One axle runs across a tracked vehicle and carries the roller that supports the upper run of each track. Measured from the vehicle's middle, it lies in a fixed steel tube of 25.6 mm bore and 30 mm outside diameter, which is welded into side walls at 135 mm and ends at 221 mm each way. From there to 339 mm each roller has two bearings of 25 mm bore with a spacer between, and its load of up to 1,750 N acts at 280 mm. Mud and rain reach the ends. Production takes 100 a year.

The tube's ends already give the bearings their shoulders, so this can be a plain bar without steps: sawn from inch stock, ground centreless to 24.98 mm, and chamfered and tapped at both ends.

If the bar alone carried the roller from the wall, the moment would be 1,750 × 145 = 254 N·m, or 166 MPa at this diameter. C45 takes that, and the tube shares the load once its play is taken up. A single bar also lets the moments of the two sides balance each other.

It is 676 mm long, 1 mm short of the stack at each end. An M10 screw with a large washer can therefore clamp bearings and spacer against the tube. The threads are 22 mm deep.

Both ends have a chamfer of 0.5 mm at 45° as a lead-in. The sharp edges of a square end would catch on the loose spacer and on the bearings, which slide on with only 0.02 mm of play.

The model, in build123d:

```python
"""Roller axle."""

from math import radians, tan
from build123d import *

EDGE = 0.5  # lead-in chamfer
SLIP = 0.02  # play of a slip fit
PITCH = {3: 0.5, 4: 0.7, 6: 1, 8: 1.25, 10: 1.5, 12: 1.75, 20: 2.5}  # ISO 261
TAP_DRILL = {6: 5, 8: 6.8, 10: 8.5, 12: 10.2}
TRACK_X = 280
SHAFT = 25
SPAN = 118
NIP = 0.5
END_TAP = 22
TWIN_OUT = TRACK_X + SPAN / 2
ROLLER_AXLE_END = TWIN_OUT - 2 * NIP


def outline(*corners):
    """A polygon through (x, y) or (x, y, corner radius)."""
    points = [c[:2] for c in corners]
    clockwise = sum(a[0] * b[1] - b[0] * a[1] for a, b in zip(points, points[1:] + points[:1])) < 0
    with BuildSketch() as s:
        Polygon(*(points[::-1] if clockwise else points), align=None)
        for x, y, radius in (c for c in corners if len(c) == 3):
            fillet(s.vertices().sort_by_distance((x, y, 0))[0], radius)
    return s.sketch


def half_section(*corners):
    """The half section of a round piece, through (diameter, z) or (diameter, z, chamfer)."""
    points = [Vector(c[0] / 2, c[1]) for c in corners]
    broken = []
    for k, (point, corner) in enumerate(zip(points, corners)):
        neighbours = points[k - 1], points[(k + 1) % len(points)]
        broken += [point + (n - point).normalized() * corner[2] for n in neighbours] if len(corner) == 3 else [point]
    return Plane.XZ * outline(*((p.X, p.Y) for p in broken))


def pilot_depth(size, depth):
    return depth + 3 * PITCH[size]


def drill_point(diameter):
    return diameter / 2 / tan(radians(59))


def tapped(size, depth):
    """A blind tapped hole below z = 0, with the rest of its drilled hole."""
    core, deep = TAP_DRILL[size], pilot_depth(size, depth)
    with BuildPart() as p:
        revolve(half_section((0, 0), (size, 0), (size, -depth), (core, -depth), (core, -deep), (0, -deep - drill_point(core))))
    return p.part


with BuildPart() as p:
    Cylinder((SHAFT - SLIP) / 2, 2 * ROLLER_AXLE_END)
    chamfer(p.edges().filter_by(GeomType.CIRCLE), EDGE)
    with Locations(*(Rot(turn, 0, 0) * Pos(0, 0, ROLLER_AXLE_END) for turn in (0, 180))):
        add(tapped(10, END_TAP), mode=Mode.SUBTRACT)

result = p.part
```
